Between the roof of a spray drone and its satellite antenna stands a mast, which keeps the antenna's compass away from the power leads. Measured up from the roof, the base's 8.1 mm socket runs from 35 to 60 mm and the antenna's 8.1 mm socket from 150.5 to 160.5 mm; the antenna weighs 32 g and its lead runs down outside. It must take a 20 N sideways knock at the antenna and stand in pesticide mist, and 150 are made each year.

The sockets settle the outside at 8 mm and the length at 125.5 mm, which leaves material and wall to choose. Steel would disturb the compass, so I take 6061 tube, sawn to length and anodised.

A 1 mm wall is enough. At the base's mouth the knock bends it with 20 N × 100 mm = 2.0 N m; over a section modulus of 34 mm³ that is 58 MPa, far below the alloy's yield. The antenna moves about 0.7 mm. A solid rod would weigh more than twice as much for strength that isn't needed. The ends stay plain, since both are glued into their sockets: 25 mm deep below and 10 mm above.

The model, in build123d:

```python
"""Mast, drawn lying along +x, which points up on the drone; x = 0 is its lower end, 35 mm above the roof."""

from build123d import *

ARM_Z = 470
PLATE_T = 1.5
PLATE_GAP = 38
CEILING_Z = ARM_Z + PLATE_GAP / 2
ROOF_Z = CEILING_Z + PLATE_T
MAST_D = 8
MAST_WALL = 1
ANTENNA_Z = 651
MAST_BASE_H = 60
MAST_GRIP = 25
MAST_Z = ROOF_Z + MAST_BASE_H - MAST_GRIP
MAST_L = ANTENNA_Z - MAST_Z
Y = Vector(0, 1, 0)
ON_FLOOR = (Align.CENTER, Align.CENTER, Align.MIN)


def facing(at, way):
    """A place whose z points along way."""
    return Plane(origin=at, z_dir=way).location


def rod(at, way, d, length, mode=Mode.ADD):
    with Locations(facing(at, way)):
        Cylinder(d / 2, length, align=ON_FLOOR, mode=mode)


def hole(at, way, d, depth, lead_in=0):
    rod(at, way, d, depth, Mode.SUBTRACT)
    if lead_in:
        with Locations(facing(at, way)):
            Cone(d / 2 + lead_in, d / 2, lead_in, align=ON_FLOOR, mode=Mode.SUBTRACT)


d = MAST_D
wall = MAST_WALL
length = MAST_L
cross_holes = ()
cross_d = 0

with BuildPart() as piece:
    with BuildSketch(Plane.YZ):
        Circle(d / 2)
        Circle(d / 2 - wall, mode=Mode.SUBTRACT)
    extrude(amount=length)
    for x in cross_holes:
        hole((x, -d / 2, 0), Y, cross_d, d)

result = piece.part
```
